An underwater glider carries a rail on top of its hull and a keel below. This part ties them together round one side, at the foremost hull joint; another does the same opposite.

From the hull's axis: the hull is 320 mm across. The top rail is 50 mm wide, with M8 threads in its sides 174.5 mm up. The keel is 45 mm wide, with M8 threads 174.5 mm down, and peelable shims fill its side gap. Rubber strips between hull and part are squeezed to 1.2 mm. The hull joint's flush screw heads reach 12.8 mm each side of the seam and should be hidden.

In a rough lift the rail pulls up with 0.9 kN at the upper screw; in a still lift, 0.4 kN. It lives in sea water. Twenty a year.

The part has to pull evenly round half a hull and end in two flat faces, so it is a strip: cut by laser from 4 mm stainless 316, bent and rolled. Its inside radius is 161.2 mm, the hull plus the squeezed rubber. The 26 mm width just hides the joint's screws. A lug at each end turns outward with a 4 mm inside bend, has an 8.5 mm hole for its M8 screw, and is stiffened by two ribs. Edges are chamfered 0.2 mm, and powder coating covers the steel.

The upper lug sets the need for ribs. The strap leaves it only 13° from level, so 0.9 kN upward needs 4 kN along the strap. With a 13 mm lever, shared between lug and strap, a plain lug would take 26 N m on 26 × 4² / 6 = 69 mm³, or about 375 MPa. Annealed 316 yields from about 205. The still lift would give about 170 MPa and pass, but the rough lift would reach 1.8 times the yield. So a 4 mm rib of 316 runs along each edge of the lug, standing 10 mm off its outer face, from 2 mm short of the tip down onto the strap. The 18 mm between the ribs lets a 16 mm washer in but leaves no room for a weld bead, so the ribs are bevelled, welded through from outside, dressed flush and pickled before coating.

Across the screw hole, lug and ribs have about 310 mm³, so even the whole 52 N m, unshared, gives about 170 MPa, a sixth under the yield. The lug's tip then presses on the rail 9.5 mm above the screw, with 5.5 kN. Over the 2 mm past the ribs that is 11 N m on 69 mm³, or about 160 MPa. This levering brings the upper screw to about 9.5 kN, so the screws are to be A4-70, which at M8 yields at about 16 kN. The lower lug has the same ribs, since the strap can pass its pull on.

CAD program (CadQuery, mm):

```python
"""Front band."""

import math
import cadquery as cq

SHEET_BREAK = 0.2
HULL_R = 160
BAND_W, BAND_T, BAND_BEND, BAND_FLAT = 26, 4, 4, 4
LINER_ROOM = 1.2
BAND_SCREW_Z, LUG_TOP = 174.5, 184
LUG_ROUND = 1.5
RIB_T, RIB_H, RIB_SHORT, RIB_ROOT = 4, 10, 2, 0.6  # ribs on the lugs: thickness, height over the outer face, distance from the tip, depth in the weld
RAIL_W = 50


def polar(r, angle):
    """(y, z) at an angle from port toward the top."""
    return r * math.cos(math.radians(angle)), r * math.sin(math.radians(angle))


BAND_R = HULL_R + LINER_ROOM
BAND_TURN = BAND_R + BAND_T + BAND_BEND  # from the hull's axis to the centre of a lug's bend
BAND_ANGLE = math.degrees(math.acos((RAIL_W / 2 + BAND_T + BAND_BEND) / math.hypot(BAND_TURN, BAND_FLAT)) - math.atan2(BAND_FLAT, BAND_TURN))
BEND_Y = RAIL_W / 2 + BAND_T + BAND_BEND
BEND_Z = math.sqrt(BAND_TURN**2 + BAND_FLAT**2 - BEND_Y**2)
RIB_TOP = LUG_TOP - RIB_SHORT
RIB_SPOTS = [(way * (BAND_W - RIB_T) / 2, RAIL_W / 2 + BAND_T + (RIB_H - RIB_ROOT) / 2, end * (RIB_TOP + HULL_R) / 2) for way in (1, -1) for end in (1, -1)]


def on_bend(r, angle):
    """(y, z) on a lug's bend, where the strap runs square to that angle."""
    y, z = polar(r, angle)
    return BEND_Y - y, BEND_Z - z


# its foot ends within the strap's thickness
rib = cq.Workplane("XY").box(RIB_T, RIB_H + RIB_ROOT, RIB_TOP - HULL_R).edges().chamfer(SHEET_BREAK)

band = (
    cq.Workplane("YZ", origin=(-BAND_W / 2, 0, 0))
    .moveTo(BAND_R, 0)
    .threePointArc(polar(BAND_R, BAND_ANGLE / 2), polar(BAND_R, BAND_ANGLE))
    .lineTo(*on_bend(BAND_BEND + BAND_T, BAND_ANGLE))
    .threePointArc(on_bend(BAND_BEND + BAND_T, BAND_ANGLE / 2), on_bend(BAND_BEND + BAND_T, 0))
    .lineTo(RAIL_W / 2, LUG_TOP)
    .lineTo(RAIL_W / 2 + BAND_T, LUG_TOP)
    .lineTo(*on_bend(BAND_BEND, 0))
    .threePointArc(on_bend(BAND_BEND, BAND_ANGLE / 2), on_bend(BAND_BEND, BAND_ANGLE))
    .lineTo(*polar(BAND_R + BAND_T, BAND_ANGLE))
    .threePointArc(polar(BAND_R + BAND_T, BAND_ANGLE / 2), (BAND_R + BAND_T, 0))
    .mirrorX()
    .extrude(BAND_W)
)
band = band.edges("|Y").fillet(LUG_ROUND)
band = band.faces("|X").edges().filter(lambda edge: edge.Length() > LUG_TOP).chamfer(SHEET_BREAK)

for spot in RIB_SPOTS:  # welded on along both edges of each lug
    band = band.union(rib.translate(spot))

lug_holes = (
    cq.Workplane("XZ", origin=(0, RAIL_W / 2 + BAND_T + 1, 0))
    .pushPoints([(0, BAND_SCREW_Z), (0, -BAND_SCREW_Z)])
    .circle(8.5 / 2)
    .extrude(BAND_T + 2)
)

result = band.cut(lug_holes)
```
